Load ports tell pods apart by feeling four places under the bottom plate. We need a small piece that makes a place read "down". The buyer's order decides which two of the four get one, so it has to go in by hand, from below, without tools.

Measured up from the feet of the port's pins, the feeler must find a flat face at 2 mm. The plate has a round collar there, 17.8 mm across, with its lower face at 4 mm. A square hole runs through it, 10.0 mm wide at that face and 10.2 mm at the plate's top, which lies at 10.5 mm. Above the plate, 16 mm is free.

The feeler only pushes upward. Carrying, shaking and washing in deionised water must not drop the piece; drying is at 70 °C. No metal. Plan for 40,000 a year.

A push-in piece with a different place for each order should need no screw, so this is a head on two barbed prongs, injection moulded in polypropylene.

The head is 16 mm across and 2 mm thick, which fills the step from the collar to the sensing height. It also reaches past the corners of the square hole, 14.1 mm across, so the feeler's push goes into the collar and not into the prongs.

The barbs catch 0.7 mm of the plate's top on each side, with 0.1 mm of play in height. On the way in, each 1.6 mm prong bends 0.8 mm over 6.6 mm: 1.5 x 1.6 x 0.8/6.6² = 4.4% strain. Polypropylene takes that once without cracking.

The barbs' flat undersides would normally call for slides in the mould. Two notches in the head, as wide as the prongs, let plain blades of the core reach them instead.

CAD program (FreeCAD, mm):

```python
"""Info plug. An information pad set down: a head on two barbed prongs.

z points up, and z = 0 lies 1 mm above the feet of the port's pins.
"""

import math

import FreeCAD as App
import Part
from FreeCAD import Vector

PLATE_TOP = 9.5
PLUG_R, PLUG_Z, PRONG, PRONG_W, BARB_Z = 8, 3, 4.7, 8.6, PLATE_TOP + 0.1


def prong_draft():
    low = PRONG_W / 2
    high = low - 12 * math.tan(math.radians(3.5))
    points = [Vector(-PLUG_R, y, z) for y, z in (
        (-low, PLUG_Z), (low, PLUG_Z), (high, PLUG_Z + 12), (-high, PLUG_Z + 12))]
    profile = Part.Face(Part.makePolygon(points + points[:1]))
    return profile.extrude(Vector(2 * PLUG_R, 0, 0))


points = [Vector(x, -PLUG_R, z) for x, z in (
    (3.1, PLUG_Z), (PRONG, PLUG_Z), (PRONG + 0.1, BARB_Z), (PRONG + 1.1, BARB_Z), (PRONG + 1.05, BARB_Z + 1.2),
    (PRONG - 0.1, BARB_Z + 3.5), (3.4, BARB_Z + 3.5))]
prong = Part.Face(Part.makePolygon(points + points[:1])).extrude(Vector(0, 2 * PLUG_R, 0))
prong = prong.common(prong_draft())

head = Part.makeCylinder(PLUG_R, 2, Vector(0, 0, PLUG_Z - 2))
for x in (-PRONG - 5, PRONG):  # let the mould's steel up to the barbs
    head = head.cut(Part.makeBox(5, PRONG_W, 2, Vector(x, -PRONG_W / 2, PLUG_Z - 2)))

plug = head.multiFuse([prong, prong.mirror(Vector(0, 0, 0), Vector(1, 0, 0))]).removeSplitter()

result = plug
Part.show(result)
```
